Design the visible face above the drive bays of a server tray. Datum: the tray's middle, the drive cage's top face and the front plane; x to the right, heights upward, in mm.

- Tray walls: 425.6 apart inside, rising to 44.2.
- Drive bays below must stay open out to x = ±195.75, down to -39.8. Air must not slip past beside them.
- Four card openings at x = -112 and 115, heights 12.2 and 32.5, each at least 85 x 11. Removable covers, 120 x 18.42, have M3 screws 54 to each side.
- Two boot-drive carriers at x = -203 and -189.5, from 4.2 to 34.2 high. Each needs 3.5 to the left and 4 to the right. A sprung barb, 1.3 higher, must catch behind the panel.
- USB block at x = 199, height 24.2: ports 13 square, M3 screws 11 above and below.
- A tag, 33.4 x 2, slides on the cage at x = 4.7.
- 2,000 a year.

This panel has many openings, so it is one 1.2 mm sheet of DC01 steel, punched and folded. Nickel plating afterwards also covers the cut edges, which are on show.

Side flanges 12.3 mm deep are riveted inside the tray walls, and two lower lips are riveted to the cage's top. Between the lips a 36 mm gap lets the tag through, with 0.4 mm above it. Two legs, 15.7 mm wide, hang down beside the outer drive bays and close the way past them, but for the 0.4 mm that they need to fit between the tray walls. Legs that ended where the side flanges' bends start would leave a 2.4 mm slot at each wall, and air would slip past. So each leg reaches 2 mm further out, to x = ±212.4, from its foot up to a height of 2 mm; the 2.2 mm left open above that is relief for the side flange's bend.

The card openings are 89 x 12 mm, which leaves 8.3 mm of metal between the rows. Their cover screws enter extruded, tapped collars, so no loose nuts are needed behind the panel.

The boot-drive windows are 8.1 x 30.4 mm. Their top edge lies 0.4 mm above the carrier, so the barb has 0.9 mm of steel to catch on. Short lips stiffen the top edge at both ends.

The model, in CadQuery:

```python
"""Front panel.

z is up from the tray's underside, so the brief's datum, the cage's top face, is at z = 127.8.
y runs from the front plane to the rear.
"""

import cadquery as cq

T = 1.2  # structural sheet; every inside bend radius is one thickness
BEND = 2 * T  # from an outer face to the start of its bend
RIVET_HOLE = 3.3
SCREW_HOLE = 3.4
COLLAR_H = 1.1
CARD_PITCH = 20.32
TRAY_X = 214
TRAY_H = 172
TRAY_IN = TRAY_X - T
CAGE_Z = 88
CAGE_TOP = 127.8
BAY_PITCH = 78.3
DIVIDER_X = [BAY_PITCH * (k - 2.5) for k in range(6)]
M2_X = (-203, -189.5)
M2_Z = 132
M2_H = 30
TAG_X = 4.7
FRONT_SLOTS = [(x, z) for z in (140, 140 + CARD_PITCH) for x in (115, -112)]
USB_X, USB_Z = 199, 152


def grid(xs, ys):
    return [(x, y) for x in xs for y in ys]


def pair(size):
    return -size, size


USB_SCREWS = [(USB_X, USB_Z + z) for z in pair(11)]
COVER_SCREWS = [(x + end, z) for x, z in FRONT_SLOTS for end in pair(54)]
PANEL_RIVETS = grid([8], (140, 162))
LIP_RIVETS = grid((-163, -107, -28, 46, 106, 177), [7.5])


def block(xs, ys, zs):
    size = [b - a for a, b in (xs, ys, zs)]
    return cq.Workplane("XY", origin=(xs[0], ys[0], zs[0])).box(*size, centered=False)


def bent(outer, inner, corners):
    """Folded sheet: the metal between two blocks, rounded at the bends."""
    hollow = block(*inner).edges(corners).fillet(T)
    return block(*outer).edges(corners).fillet(BEND).cut(hollow)


lip_top = CAGE_TOP + BEND
panel = block(pair(TRAY_IN - BEND), (0, T), (CAGE_Z, TRAY_H - BEND))
# the legs reach past the bend lines, almost to the tray walls, and stop below the side walls' bends
panel = panel.union(block(pair(TRAY_IN - 0.4), (0, T), (CAGE_Z, CAGE_TOP + 2)))
panel = panel.cut(block(pair(DIVIDER_X[-1] + 1), (0, T), (CAGE_Z, lip_top)))

# side walls
wall_z = (132, TRAY_H - BEND - 1)
panel = panel.union(
    bent(
        (pair(TRAY_IN), (0, 12.3), wall_z),
        (pair(TRAY_IN - T), (T, 12.3), wall_z),
        "|Z and <Y",
    )
)

# lips over the cage
for span in ((-170, TAG_X - 18), (TAG_X + 18, 184)):
    panel = panel.union(
        bent(
            (span, (0, 12), (CAGE_TOP, 135)),
            (span, (T, 12), (CAGE_TOP + T, 135)),
            "|X and <Y and <Z",
        )
    )

# top flanges
for span in ((-209, -183), (194, 209)):
    panel = panel.union(
        bent(
            (span, (0, 11), (165, TRAY_H)),
            (span, (T, 11), (165, TRAY_H - T)),
            "|X and <Y and >Z",
        )
    )

# openings
panel = panel.cut(cq.Workplane("XZ").pushPoints(FRONT_SLOTS).rect(89, 12).extrude(-T))
for x in M2_X:
    panel = panel.cut(block((x - 3.7, x + 4.4), (0, T), (M2_Z, M2_Z + M2_H + 0.4)))
panel = panel.cut(cq.Workplane("XZ").center(USB_X, USB_Z).rect(14, 14).extrude(-T))

# rivet and screw holes
panel = panel.cut(
    cq.Workplane("YZ").pushPoints(PANEL_RIVETS).circle(RIVET_HOLE / 2).extrude(TRAY_X, both=True)
)
panel = panel.cut(
    cq.Workplane("XY", origin=(0, 0, CAGE_TOP))
    .pushPoints(LIP_RIVETS)
    .circle(RIVET_HOLE / 2)
    .extrude(T)
)
panel = panel.cut(
    cq.Workplane("XZ").pushPoints(USB_SCREWS).circle(SCREW_HOLE / 2).extrude(-T)
)

# collars, extruded and tapped M3
panel = panel.union(
    cq.Workplane("XZ", origin=(0, T, 0))
    .pushPoints(COVER_SCREWS)
    .circle((3 + T) / 2)
    .extrude(-COLLAR_H)
)
panel = panel.cut(
    cq.Workplane("XZ").pushPoints(COVER_SCREWS).circle(3 / 2).extrude(-(T + COLLAR_H))
)

result = panel
```
